This upper housing of a benchtop pH meter is splashed and wiped with ethanol; 3,000 are needed a year. From bench level under the middle of the front edge (x, y back, z up), it closes on a 164.5×195 mm tray at z 7.2, with a lip 1.25 mm in from the edge up to z 9.5, 2.9 mm screws at (±71, 28, 11.5) and (±71, 183, 41), and a rear socket panel 126 mm wide up to z 31. A face rising 12.7° from (0, 20, 28.4) carries, centred at these distances upslope: key foil 118×164×0.28 at 82; key board 90×52×0.8 at 53, its plug passing within 24×13 at 64; window 103×62×1 with 97×56 view at 116.5; display 105.5×67×6.5 at 119, held against a foam gasket, 1 mm thick when pressed, by a frame with 2.2 mm screws at (±49, 98.8, 37.1) and (±49, 178, 52.5).

Everything the user touches lies on one slope, so I raise a console from a lower, crowned deck and mould the whole in ABS with 2.5 mm walls. The sides lean in 1.5° for draft.

The foil gets a 0.35 mm recess, which protects its edge. The key board lies in a 0.8 mm pocket directly beneath, flush with the foil's seat. A pad on the inside drops the wall by 0.8 mm there, so it stays 2.5 mm thick under the pocket. The window has its own 1 mm seat round a 98×57 mm opening.

All screw bosses stand plumb although the face slopes, so they leave the mould with the core. They are cored: 6.4 mm with a 2.3 mm pilot for the case screws, 5 mm with 1.8 mm for the display frame. Six plumb pegs place the display with about 0.15 mm of play at its sides and rear, and 0.35 mm at its front, as the gasket keeps it off the front pegs' roots. The rear notch clears the socket panel by 0.2 mm, and a rebate inside the rim takes the tray's lip.

The part in build123d (millimetres):

```python
"""Meter shell."""

from math import cos, radians, sin, tan
from build123d import *

CASE_W, CASE_D, CASE_R, CASE_DRAFT = 164.5, 195, 4.5, 1.5
WALL = 2.5
COVE = 1.2  # radius of the mouldings' inside corners
DECK = [(0, 15), (97.5, 43), (195, 55)]  # the crowned top, as y and z
CONSOLE_BLEND = 5
FOOT_H = 3
SEAM, SEAM_GAP, LIP_TOP, SKIRT = 7.2, 0.5, 9.5, 1.1
BOSS_D, PILOT = 6.4, 2.3  # for 2.9 screws
SMALL_BOSS_D, SMALL_PILOT = 5, 1.8  # for 2.2 screws
METER_SCREWS = [(x, y, z) for x in (-71, 71) for y, z in ((28, 11.5), (183, 41))]
SLOPE = 12.7
PANEL = Location((0, 20, 28.4), (SLOPE, 0, 0))
RECESS = 0.35
FOIL_R = 1.5
METER_FOIL = (118, 164)
KEY_BOARD_T = 0.8
KEY_BOARD, KEY_BOARD_Y, KEY_SLOT, KEY_SLOT_AT = (90, 52), 53, (24, 13), (0, 64)  # its plug passes the wall in the slot
VIEW, VIEW_Y = (97, 56), 116.5
WINDOW, WINDOW_T = (103, 62), 1
DISPLAY = (105.5, 67)
DISPLAY_T = 6.5
DISPLAY_Y = VIEW_Y + 2.5  # its driver's ledge lies at the rear
PEG_D, PEG_END, PEG_PLAY = 2.4, -6, 0.15  # six pegs place it
GASKET_SET = 1
FRAME = (106, 70)
FRAME_T = 1
FRAME_SCREW = (49, 5.5)
FRAME_TOP = -WALL - GASKET_SET - DISPLAY_T
REAR_W = 126
REAR_TOP = 31


def polar(length, angle):
    return length * cos(radians(angle)), length * sin(radians(angle))


def plus(*points):
    return tuple(map(sum, zip(*points)))


def lean(height, angle):
    return height * tan(radians(angle))


def rounded(points):
    """A face through corners (x, y) or (x, y, radius)."""
    with BuildSketch() as face:
        Polygon(*[p[:2] for p in points], align=None)
        for x, y, radius in (p for p in points if len(p) == 3):
            fillet(face.vertices().sort_by_distance((x, y, 0))[0], radius)
    return face.sketch


def turned(points):
    """A solid of revolution about z through corners (r, z) or (r, z, radius)."""
    with BuildPart() as solid:
        with BuildSketch(Plane.XZ):
            add(rounded(points))
        revolve(axis=Axis.Z)
    return solid.part


def drafted(d, bottom, top, draft, *radius):
    """A round of diameter d at its bottom, which widens upward by the draft; radius: of its lower edge."""
    return turned([(0, bottom), (d / 2, bottom, *radius), (d / 2 + lean(top - bottom, draft), top), (0, top)])


def case_block(inset, bottom, top):
    """The housing's plan, leaning in above the seam."""
    with BuildPart() as block:
        with BuildSketch(Plane.XY.offset(bottom)):
            with Locations((0, CASE_D / 2)):
                RectangleRounded(CASE_W - 2 * inset, CASE_D - 2 * inset, max(CASE_R - inset, 2.5 * COVE))
        extrude(amount=top - bottom, taper=CASE_DRAFT)
    return block.part


def deck_of(body):
    return body.faces().filter_by(GeomType.CYLINDER).sort_by(SortBy.AREA)[-1]


def case_body(inset):
    with BuildPart() as body:
        with BuildSketch(Plane.YZ):
            with BuildLine():
                deck = ThreePointArc(*[(y, z - inset) for y, z in DECK])
                Polyline(deck @ 1, (CASE_D, 0), (0, 0), deck @ 0)
            make_face()
        extrude(amount=CASE_W, both=True)
        add(case_block(inset, SEAM + SEAM_GAP, 58), mode=Mode.INTERSECT)
        fillet(deck_of(body).edges(), COVE if inset else 2)
    return body.part


def plinth(plane, size, slopes, depth, inset):
    """A raised pad whose top lies on the plane; slopes: of its front, its sides and its back."""
    with BuildPart() as pad:
        for down in (inset, depth + inset):
            front, side, back = (lean(down, a) - inset / cos(radians(a)) for a in slopes)
            with BuildSketch(plane.offset(-down)):
                with Locations((0, (back - front) / 2)):
                    Rectangle(size[0] + 2 * side, size[1] + front + back)
        loft(ruled=True)
        fillet(pad.edges() - pad.edges().group_by(Axis(plane.origin, plane.z_dir))[0], COVE)
    return pad.part


def foil_plane(x, foil):
    """The middle of a keypad's recess."""
    return Plane(PANEL * Pos(x, foil[1] / 2))


def recess(plane, size, depth):
    """A shallow seat on the plane, open enough to leave the mould on the slope."""
    with BuildPart() as seat:
        with BuildSketch(plane):
            RectangleRounded(size[0] + 0.4, size[1] + 0.4, FOIL_R + 0.2)
        extrude(amount=depth + 0.2, taper=-15)
    return seat.part


def shell(outer, room, screws, small_screws):
    """A housing's upper half, with cored bosses for the screws and a rebate for the tray's lip."""
    with BuildPart() as hollow:
        add(room)
        for places, boss, pilot in ((screws, BOSS_D, PILOT), (small_screws, SMALL_BOSS_D, SMALL_PILOT)):
            for x, y, z in places:
                with Locations((x, y)):
                    add(drafted(boss, z, 70, 0.5) - drafted(pilot, z, 70, 0), mode=Mode.SUBTRACT)
        add(case_block(SKIRT, SEAM + SEAM_GAP, LIP_TOP))
    with BuildPart() as half:
        add(outer)
        add(hollow.part, mode=Mode.SUBTRACT)
    return half.part


def key_pocket(panel, board, y, slot, slot_at):
    """The room for a key board, which lies flush with the foil's seat, and the slot for its plug."""
    with BuildPart() as pocket:
        add(recess(Plane(panel * Pos(0, y, -KEY_BOARD_T)), board, KEY_BOARD_T))
        with BuildSketch(Plane(panel * Pos(*slot_at, -KEY_BOARD_T))):
            RectangleRounded(*slot, 1)
        extrude(amount=WALL + 0.5, dir=(0, 0, -1))
    return pocket.part


def display_pegs():
    """They hang plumb from the sloping wall, so the front ones touch just under the gasket and the rear ones at their tips."""
    x, y = (size / 2 + PEG_PLAY + PEG_D / 2 for size in DISPLAY)
    places = [(side * x, 0, PEG_END) for side in (-1, 1)] + [(side * x / 2, *edge) for side in (-1, 1) for edge in ((-y, -WALL), (y, PEG_END))]
    with BuildPart() as pegs:
        with Locations(*[(PANEL * Pos(0, DISPLAY_Y) * Pos(place)).position for place in places]):
            add(drafted(PEG_D - 0.1, -6, 6, 0.5))
        split(bisect_by=Plane(PANEL).offset(PEG_END))
        split(bisect_by=Plane(PANEL).offset(0.5 - WALL), keep=Keep.BOTTOM)
    return pegs.part


def rear_panel(play):
    """The outline of the tray's socket panel, as x and z."""
    x, top = REAR_W / 2 + play, REAR_TOP + play
    return rounded([(-x - 1, FOOT_H + 1), (x + 1, FOOT_H + 1), (x, top, 2), (-x, top, 2)])


def on_frame_leg(side, length):
    """As y and z, so far out along the display frame's front (-1) or rear leg (1)."""
    return plus((side * FRAME[1] / 2, 0), polar(side * length, -SLOPE))


FRAME_PLACE = PANEL * Pos(0, DISPLAY_Y, FRAME_TOP - FRAME_T / 2)
FRAME_HOLES = [Location((x * FRAME_SCREW[0], *on_frame_leg(y, FRAME_SCREW[1])), (-SLOPE, 0, 0)) for x in (-1, 1) for y in (-1, 1)]
FRAME_SCREWS = [tuple((FRAME_PLACE * hole * Pos(0, 0, FRAME_T / 2)).position) for hole in FRAME_HOLES]


def meter_body(inset):
    with BuildPart() as body:
        add(case_body(inset))
        add(plinth(foil_plane(0, METER_FOIL).offset(RECESS), plus(METER_FOIL, (5, 5)), (32, 40, 17), 13, inset + RECESS * bool(inset)))
        if not inset:
            fillet(deck_of(body).inner_wires().edges(), CONSOLE_BLEND)
    return body.part


with BuildPart() as top:
    add(shell(meter_body(0), meter_body(WALL), METER_SCREWS, FRAME_SCREWS))
    add(display_pegs())
    with BuildSketch(Plane(PANEL * Pos(0, KEY_BOARD_Y, 0.2 - WALL))):
        RectangleRounded(*plus(KEY_BOARD, (5, 5)), 4)
    extrude(amount=-0.2 - KEY_BOARD_T, taper=45)  # keeps the wall even under the key board
    add(key_pocket(PANEL, KEY_BOARD, KEY_BOARD_Y, KEY_SLOT, KEY_SLOT_AT), mode=Mode.SUBTRACT)
    add(recess(foil_plane(0, METER_FOIL), METER_FOIL, RECESS), mode=Mode.SUBTRACT)
    add(recess(Plane(PANEL * Pos(0, VIEW_Y, -WINDOW_T)), WINDOW, WINDOW_T), mode=Mode.SUBTRACT)
    with BuildSketch(Plane(PANEL)):
        with Locations((0, VIEW_Y)):
            RectangleRounded(*plus(VIEW, (1, 1)), 1)
    extrude(amount=WALL + 0.5, dir=(0, 0, -1), mode=Mode.SUBTRACT)
    with BuildSketch(Plane.XZ.offset(-CASE_D)):
        add(rear_panel(0.2))
    extrude(amount=WALL + 1.5, mode=Mode.SUBTRACT)

result = top.part
```
